A flat cover closes part of a fighting robot's side and carries the weapon's radio switch and a power lamp. Inspectors want to see the 36 V wiring behind it.

Places in mm, along and down from the panel's upper corner at the hinge end:
- Frame: M4 threads at (10, 111), (10, 35), (35, 10), (95, 10) and (168, 10), spread over two welded members that may lie 0.4 mm out of place.
- Radio switch, 62 x 30: M3 threads at (116, 47) and (168, 47). Two 3 mm cable ties also hold it, at 145 and 158 along.
- Lamp: 8 mm neck at (98, 37).
- Leads: a grommet for a 16 mm hole at (86, 65), made for a 4 mm wall.
- It gets knocked in fights.

One is made a year.

Seeing the wiring calls for a clear sheet, and knocks rule out acrylic, which cracks. Polycarbonate is tough, clear and insulating. The sheet is 4 mm thick, as the grommet asks, and routed to shape in one setting with all its holes.

At 182 x 122 mm it leaves 10 mm or more from each frame screw's centre to the edge. The corners are rounded to 4 mm.

The five frame screws go into two separately welded members, so their holes are 5 mm for M4. That gives 0.5 mm of shift each way and keeps the screws from forcing the sheet.

The radio switch has two 3.4 mm screw holes. Four more, just above and below its case, let the ties pass round it. The lamp's hole is 8.2 mm.

The model, in FreeCAD:

```python
"""Side panel. The origin is its upper corner at the hinge end; x runs along, y up, so places down from the corner are negative."""

import FreeCAD as App
import Part
from FreeCAD import Vector

TUBE = 20
FRAME_H = 170
SKID_T = 5
FRAME_TOP = SKID_T + FRAME_H
TOP_Z = FRAME_TOP - TUBE / 2  # middle of the top rails
CLEAR = {3: 3.4, 4: 4.5, 5: 5.5, 6: 6.6, 8: 9}  # ISO 273 medium
LOOSE_M4 = 5  # where the screws of one piece go into several welded members
TIE_BAND = (3, 1)
PANEL_T, PANEL_L, PANEL_H, PANEL_R = 4, 182, 122, 4
PANEL_SCREWS = ((TUBE / 2, 64), (TUBE / 2, 140), (35, TOP_Z), (95, TOP_Z), (168, TOP_Z))  # along, and up from the floor, as are the places below
TRIGGER_AT, TRIGGER_BODY, TRIGGER_SCREW_PITCH, LAMP_AT, LAMP_D = (142, 128), (62, 30, 22), 52, (98, 138), 8
PANEL_HOLE_AT = (86, 110)
PANEL_HOLE_D = 16
TRIGGER_TIE_YS = (145, 158)
TIE_HOLE_D = 3.4
SIDES = (-1, 1)  # either side of a middle
TRIGGER_HOLES = [(TRIGGER_AT[0] + s * TRIGGER_SCREW_PITCH / 2, TRIGGER_AT[1]) for s in SIDES]
TIE_HOLES = [(y, TRIGGER_AT[1] + s * (TRIGGER_BODY[1] + TIE_BAND[1]) / 2) for y in TRIGGER_TIE_YS for s in SIDES]
PANEL_HOLES = [(d, [(y, z - FRAME_TOP) for y, z in places]) for d, places in ((CLEAR[3], TRIGGER_HOLES), (TIE_HOLE_D, TIE_HOLES), (LOOSE_M4, PANEL_SCREWS), (LAMP_D + 0.2, [LAMP_AT]), (PANEL_HOLE_D, [PANEL_HOLE_AT]))]

panel = Part.makeBox(PANEL_L, PANEL_H, PANEL_T, Vector(0, -PANEL_H, 0))
panel = panel.makeFillet(PANEL_R, [e for e in panel.Edges if e.BoundBox.ZLength > PANEL_T / 2])
for d, places in PANEL_HOLES:
    for x, y in places:
        panel = panel.cut(Part.makeCylinder(d / 2, PANEL_T + 2, Vector(x, y, -1)))

result = panel
Part.show(result)
```
